A mower's cutter motor moves up and down through a round hole in the chassis floor. This seal closes the gap round it against hose water, wet grass and grit. One per mower, 20,000 a year.

Datum: the underside of a fixed plate, z = 0, on the motor's axis. A ring-shaped gap hangs below it, 7 mm deep, between a 104.8 mm spigot and a 108 mm bore. The bore's rim, 114 mm across, ends 1.6 mm below the plate. The seal should stay tight there even if the plate's screws relax a little.

The lower end is clamped under the motor's carrier, in a gap of 1.8 mm from 53.2 mm diameter outwards. That face travels between z −30 and z −70. The carrier's body is up to 74 mm across. The seal must clear it and the 108 mm bore, and should not be stretched at full travel.

EPDM stands sun, ozone and water for years and stays soft in the cold. The shape is a convoluted sleeve, pressed in two halves and blown off its mandrel.

Four folds run between 80 mm inside and 104 mm outside, which leaves room to the carrier and to the bore. Each sloping flank is 11.5 mm long and about 1 mm thick. At the lowest position a flank has to span only 8.5 mm of height, so the folds open without stretching the rubber. At the highest it still has 2.8 mm, more than its own thickness, so they do not jam.

The top is a 2.2 mm cuff in the 1.6 mm ring gap. It is squeezed radially, so it seals whatever the plate's screws do. A 2 mm flange above it also lies on the rim. The lower lip is 2.2 mm thick and is clamped to 1.8 mm.

CAD program (CadQuery, mm):

```python
"""Bellows. Drawn at the middle of its stroke; z = 0 is the blades' plane, which then lies 74 below the fixed plate's underside."""

import cadquery as cq

CUT_HEIGHT = 40
WELL_D = 114
GUIDE_Z = 114
CUP_Z = 24
CUFF_R = 52.1
CUFF_T = 2.2
SPIGOT_LENGTH = 7


def section(*points):
    """A half section (radius, height), to be revolved about z."""
    return cq.Workplane("XZ").polyline(points).close()


BELLOWS_FOLDS = 4

low, high, inner, outer, wall = CUP_Z - 2, GUIDE_Z - CUT_HEIGHT + 0.2, 40, 50, 2.1
cuff = high - SPIGOT_LENGTH - 1
step = (cuff - low - 4.7) / (2 * BELLOWS_FOLDS - 1)
folds = [(outer if k % 2 else inner, low + 2.2 + k * step) for k in range(2 * BELLOWS_FOLDS)]
bellows = section(
    (27, low),
    (inner + wall, low),
    *((r + wall, z) for r, z in folds),
    (CUFF_R + CUFF_T, cuff),
    (CUFF_R + CUFF_T, high - 2),
    (WELL_D / 2 + 1, high - 2),
    (WELL_D / 2 + 1, high),
    (CUFF_R, high),
    (CUFF_R, cuff),
    *folds[::-1],
    (27, low + 2.2),
).revolve(360, (0, 0, 0), (0, 1, 0))

result = bellows
```
